This deck closes the base of a delivery robot and carries the cargo body above it. All positions are from its centre, x across and y rearward, in mm.
- From below: M6 pillars at (±118,±195); guide posts at (±136,±42) with 7.97 spigots, 3.5 long. The posts guide sliding wheel carriers, so their places must hold within 0.04.
- Two short M6 pillars hang from the deck at (±136,0), as bump stops for these carriers. Over a sill each can push up with 470 N.
- From above: four M20 posts at (±187,±122), with nuts underneath. They bring 250 N in all, doubled over sills.
- A scanner's dome, 46 diameter, rises through at (0,−80).
- M3 screws from below: (±49,−60), (±49,−100), (±12,−211), (±74,−210), (±74,−226), and pairs 16 apart centred on (±119,±217.5) and (±210,0).
- It lies inside a trim ring's opening of 446 × 476, corner radius 108.
- Weight up here counts. 300 a year.

I use a flat 4 mm plate of 6061-T6. It weighs about 2 kg, where steel of the same thickness would weigh about 6.

The cargo posts stand some 60 mm outboard of the line through pillars and guide posts, so the plate bends there. At 125 N a post that is 7.5 N m; over a strip 150 mm wide the section is 150 × 4²/6 = 400 mm³ and the stress 19 MPa. A bump stop pushes up midway between two guide posts 84 mm apart: 470 × 84/4 is 9.9 N m. Over a strip 84 mm wide, less the 6.6 mm hole, the section is 206 mm³ and the stress 48 MPa, where the plate yields at some 240 MPa. No ribs are needed.

The outline is 442 × 472 mm, 2 mm clear of the trim ring all round. The laser cuts it with the clearance holes and a 50 mm hole for the dome. The four guide seats need better places than a laser gives, so they are reamed to 8 H7 on a mill, with 0.5 mm lead-ins. The spigots end half a millimetre short of the far face, so washers clamp the deck and not the post. M3 threads go straight into the plate.

The model, in CadQuery:

```python
"""Scanner deck."""

import math
import cadquery as cq

CLEAR = {2: 2.4, 3: 3.4, 4: 4.5, 6: 6.6, 10: 10.5, 20: 20.5}  # clearance hole of each thread
LEAD_IN = 0.5


def pair(x, y):
    return [(-x, y), (x, y)]


def four(x, y, at=(0, 0)):
    return [(at[0] + s * x, at[1] + t * y) for t in (-1, 1) for s in (-1, 1)]


PLAN = (510, 540, 140, 1000)
SCOOP_SCREWS = four(74, 8, (0, -218))
STAY_X = 125
STAY_HOLES = pair(8, 45)
DECK_T = 4
DECK_IN = 34
PILLARS = four(118, 195)
POSTS = four(187, 122)
POST_THREAD = 20
GUIDE_X = 136
GUIDE_Y = 42
GUIDES = four(GUIDE_X, GUIDE_Y)
GUIDE_SEAT = 8
LIDAR_AT = (0, -80)
LIDAR_D = 46
SEAT_SCREWS = four(49, 20, LIDAR_AT)
HANGER_SCREWS = pair(12, -211)


def corner_centre(plan):
    """The centre of a plan's rear right corner."""
    width, length, corner, crown = plan
    a, b = width / 2 - crown, length / 2 - crown
    apart = math.hypot(a, b)
    reach = math.sqrt((crown - corner) ** 2 - apart**2 / 4)
    return cq.Vector(a / 2 - b / apart * reach, b / 2 - a / apart * reach, 0)


def round_plan(along):
    """Six places round the plan, two on each end and one on each side, with their y pointing inward."""
    width, length, _, crown = PLAN
    spots = [(turn, length / 2, x) for turn in (0, 180) for x in (-along, along)] + [(turn, width / 2, 0) for turn in (90, 270)]
    return [
        cq.Location((0, 0, 0), (0, 0, 1), turn)
        * cq.Location((0, crown - half, 0), (0, 0, 1), math.degrees(x / crown))
        * cq.Location((0, -crown, 0))
        for turn, half, x in spots
    ]


STAYS = round_plan(STAY_X)
STAY_SCREWS = [(stay * cq.Location((x, y, 0))).toTuple()[0][:2] for stay in STAYS for x, y in STAY_HOLES]
DECK_SCREWS = PILLARS + pair(GUIDE_X, 0)
DECK_TAPS = {3: SEAT_SCREWS + HANGER_SCREWS + STAY_SCREWS + SCOOP_SCREWS}


def crowned(plan, inset=0.0):
    """A plan of four crowned sides and four round corners, drawn in by inset."""
    width, length, corner, crown = plan
    a, b, centre = width / 2 - crown, length / 2 - crown, corner_centre(plan)
    p, q = (centre + (centre - c).normalized() * (corner - inset) for c in (cq.Vector(a, 0, 0), cq.Vector(0, b, 0)))
    m = centre + ((p + q) * 0.5 - centre).normalized() * (corner - inset)
    side, end = width / 2 - inset, length / 2 - inset
    return (
        cq.Workplane("XY")
        .moveTo(p.x, -p.y)
        .threePointArc((side, 0), (p.x, p.y))
        .threePointArc((m.x, m.y), (q.x, q.y))
        .threePointArc((0, end), (-q.x, q.y))
        .threePointArc((-m.x, m.y), (-p.x, p.y))
        .threePointArc((-side, 0), (-p.x, -p.y))
        .threePointArc((-m.x, -m.y), (-q.x, -q.y))
        .threePointArc((0, -end), (q.x, -q.y))
        .threePointArc((m.x, -m.y), (p.x, -p.y))
        .close()
    )


bores = [
    (DECK_SCREWS, CLEAR[6]),
    (POSTS, CLEAR[POST_THREAD]),
    ([LIDAR_AT], LIDAR_D + 4),
    *((points, d) for d, points in DECK_TAPS.items()),
    (GUIDES, GUIDE_SEAT),  # H7
]

deck = crowned(PLAN, DECK_IN).extrude(DECK_T)
for points, d in bores:
    deck = deck.cut(cq.Workplane("XY").pushPoints(points).circle(d / 2).extrude(DECK_T))

result = (
    deck.edges("%CIRCLE")
    .filter(lambda e: abs(e.radius() - GUIDE_SEAT / 2) < 0.01)
    .chamfer(LEAD_IN)
)
```
